Two linear actuators bend a robot's elbow, one on each side of the arm. At each end a shaft across the arm joins the pair; this is that shaft, 60 a year, the same at both ends.

Measure from the arm's middle plane. The actuators' eyes are centred 112 mm out on each side, 28 mm wide, bored 16 mm, and swing on the shaft. The arm holds the shaft in reamed 25 mm bores that run in line from 64 mm out to 97.8 mm on each side; at the other joint they start at 50 mm. Set screws in the arm stop it turning.

Each actuator pushes or pulls with up to 10 kN, both the same way. The shaft has to go in from one side of the finished arm, and the eyes must stay on. Outdoors, greased.

The eyes hang outside their supports, so each end is a short cantilever. 10 kN acts 16.4 mm beyond the shaft's thick middle: 164 N m, or about 410 MPa in a 16 mm pin. That rules out mild steel. I turn it from 42CrMo4 bought heat treated, which yields at 750 MPa or more.

One shaft runs right through, 24.95 mm in the middle, and slides in from either side. Two separate stubs would each have to hold that moment in a short bore.

The ends step down to 15.95 mm at 95.6 mm out, 2.2 mm inside the supports' mouths, so each eye sits as close in as it can. The eye is 32 mm across: the support's end stops it on the inside, and a circlip in a 15.2 mm groove on the outside. There is 28.4 mm between them for a 28 mm eye. The shaft is 259 mm long, with chamfered ends.

The step's inner corner has a 2 mm radius, for the pin bends most there. A sharp step level with the support would see only 142 N m, or about 360 MPa, but even with a tool's 0.2 mm radius that nearly triples, to over 1000, and a load that pushes and pulls can crack it. The 2 mm radius raises the 410 MPa 1.6 times, to 660 at most, which is below yield. It lies inside the support's mouth, clear of the eye. Full pushes and pulls in turn would still tire the shaft, for this steel bears only about 500 MPa each way without end; I reckon on some ten thousand of them.

CAD program (CadQuery, mm):

```python
"""Cross shaft."""

import cadquery as cq

CIRCLIP = {16: (15.2, 1, 1.3), 20: (19, 1.2, 1.3)}  # DIN 471 groove diameter and ring; groove width, for 16 wider than the standard's 1.1
RUN = 0.05
LEAD_IN = 0.5
PIN_D, PIVOT_D = 16, 25
ARM_ACTUATOR_EYE = 28
ELBOW_ACTUATOR_Y = 112
ELBOW_EYE_IN = ELBOW_ACTUATOR_Y - ARM_ACTUATOR_EYE / 2 - 0.2
SHAFT_STEP_R = 2
SHAFT_STEP = ELBOW_EYE_IN - SHAFT_STEP_R - 0.2  # the radius ends inside the support's mouth, clear of the eye

CROSS_SHAFT_HALF = ELBOW_ACTUATOR_Y + ARM_ACTUATOR_EYE / 2 + 0.2
half = CROSS_SHAFT_HALF
middle = (
    cq.Workplane("XY")
    .cylinder(2 * SHAFT_STEP, (PIVOT_D - RUN) / 2)
    .faces("<Z or >Z").edges().chamfer(LEAD_IN)
)

groove, _, width = CIRCLIP[PIN_D]
d, end = PIN_D - RUN, half + width + 2.2
pin = (
    cq.Workplane("XY")
    .cylinder(2 * end, d / 2)
    .faces("<Z or >Z").edges().chamfer(LEAD_IN)
    .union(middle)
)
pin = (
    pin.edges("%CIRCLE")
    .filter(lambda e: e.radius() < PIN_D / 2 and abs(abs(e.Center().z) - SHAFT_STEP) < 0.01)
    .fillet(SHAFT_STEP_R)  # the steps' inner corners, where the pin bends most
)

ring = cq.Workplane("XY", origin=(0, 0, half)).circle(PIN_D).circle(groove / 2).extrude(width)
result = pin.cut(ring).cut(ring.mirror("XY"))
```
